Two small ball bearings, 10 x 22 x 6 mm, carry a gear shaft in a robot's wrist. Their outer rings sit 20 mm apart in one straight bore of 22 mm N7, a light press fit for them. Keep that distance with a part between the outer rings.

The inner rings are held apart by a sleeve of Ø13 mm outside. The two distances must agree to a few micrometres, or the bearings jam or rattle. An M5 set screw comes in through the bore's wall, halfway between the bearings, and bears on your part to hold the stack. Grease has to get through: it enters at one bearing, and must reach the gears beyond the other. The gears push along the shaft with about 170 N at peak torque. The bearings go in already mounted on the shaft, with your part between them. Yearly need: 300.

It is a plain ring. Its length is the critical size, and its outside must not come out over 21.97 mm. C45 tube is turned, then ground to 20 mm beside the inner sleeve in one setting, so the two come out alike whatever the exact figure is.

The outside is 21.97 mm, with a tolerance of 0/-0.03 mm. The N7 bore measures 21.972 to 21.993 mm, so the ring slides in where the bearings are pressed. The bore of 18.5 mm leaves a gap of 2.75 mm round the inner sleeve for the grease, and a wall of 1.7 mm for the set screw to press on.

The gears' push is nothing to the ring: 170 N on 110 mm² is 1.5 MPa. The set screw loads it far more. To hold 170 N with a friction of 0.1 at its tip and at the wall opposite, it must press with 850 N. That bends the ring with 0.318 x 850 N x 10.1 mm = 2,730 N mm, and over the whole length (20 x 1.735² / 6 = 10 mm³) makes about 270 MPa, where normalised C45 yields at about 340 MPa. So the screw is tightened to 0.7 N m and no further: pulled up hard, it would dent the ring. With no head to rub, it turns 0.7 N m into about 1,000 N (0.7 / (0.14 x 0.005)), which makes about 320 MPa. The bore gives the margin: a free ring would widen by 0.08 mm under that force, but this one has at most 0.053 mm of play before the wall props it. Steel is chosen because it grinds well and expands like the bearing rings and the sleeve. There is no hole or groove for the set screw; the plain surface lets the ring go in at any angle. Its edges are broken by 0.3 mm.

The part in FreeCAD (millimetres):

```python
"""Bearing spacer. Its axis is z, and it stands from z = -51 to -31: z = 0 is the wrist's centre, and the two levels below are the far faces of the two bearings."""

import FreeCAD as App
import Part
from FreeCAD import Vector

PLAY = 0.03  # off a spigot or shaft that slides in


def ring(bore, outside, start, end, edge=0.3):
    base = Vector(0, 0, start)
    body = Part.makeCylinder(outside / 2, end - start, base).cut(Part.makeCylinder(bore / 2, end - start, base))
    return body.makeChamfer(edge, [e for e in body.Edges if isinstance(e.Curve, Part.Circle)])


BEARING_6900 = (10, 22, 6)
GEAR_ROOF = -57
J6_BEARING_TOP = -25
J6_SPACER = ring(BEARING_6900[1] - 3.5, BEARING_6900[1] - PLAY, GEAR_ROOF + BEARING_6900[2], J6_BEARING_TOP - BEARING_6900[2])

result = J6_SPACER
Part.show(result)
```
